A steering servo's output shaft is steadied from below by a thin spindle, which also turns the angle sensor. Heights are from the gearbox floor, up positive.

- Held without slip in a 1.17 mm socket in the output shaft. The socket opens at 2.95, and the spindle may reach 5.7.
- A gear with a 1.2 mm bore spins freely on it from 0.8 to 2.85, at up to 1,500 rpm.
- A bronze bush with a 1.2 mm bore supports it from −1.5 to 0. Side load there: 28 N at stall.
- The sensor's springy rotor grips it from −3.6 to −1.6. Its hole is a D of 1.17 mm with the flat 0.34 mm from the axis, and it must turn without play.
- Greased, in a dusty car. 3,000 a year.

The side load decides the material. Between the bush's centre and the socket the lever is 3.7 mm, so a 1.19 mm spindle bends with 28 × 3.7 / 0.165 = 630 MPa. Hardened 420 stainless carries that and gives gear and bush a hard surface to run on. The spindle is turned, hardened and then ground.

One diameter serves the whole length. 1.19 mm is 0.02 mm tight in the socket and has 0.01 mm of play in the gear and the bush, so there is no step to raise the stress.

At 9.2 mm long it reaches 2.55 mm into the shaft and passes right through the rotor. A flat 2.4 mm long, 0.35 mm from the axis, fills the rotor's D with a slight squeeze. The lower end has a 0.3 mm chamfer to open the springy rotor, the upper one 0.15 mm to enter the socket.

CAD program (build123d, mm):

```python
"""Spindle, upright. Z = 0 is its lower end, 3.7 mm below the gearbox floor."""

from build123d import *

LEAD_IN = 0.15
WIDE_LEAD_IN = 0.3
SECOND_BORE = 1.2
GEAR_PLAY = 0.01
SPINDLE_D = SECOND_BORE - GEAR_PLAY
SPINDLE_L = 9.2
SPINDLE_FLAT = 0.35
FLAT_L = 2.4
UP = (Align.CENTER, Align.CENTER, Align.MIN)


def level(part, z):
    return [face for face in part.faces().filter_by(Plane.XY) if abs(face.center().Z - z) < 1e-6]


def rim(part, z):
    """The outer edges of the faces that lie at height z."""
    return ShapeList(edge for face in level(part, z) for edge in face.outer_wire().edges())


with BuildPart() as spindle:
    Cylinder(SPINDLE_D / 2, SPINDLE_L, align=UP)
    chamfer(rim(spindle, 0), WIDE_LEAD_IN)
    chamfer(rim(spindle, SPINDLE_L), LEAD_IN)
    with Locations((SPINDLE_FLAT, 0)):
        Box(SPINDLE_D, SPINDLE_D, FLAT_L, align=(Align.MIN, Align.CENTER, Align.MIN), mode=Mode.SUBTRACT)

result = spindle.part
```
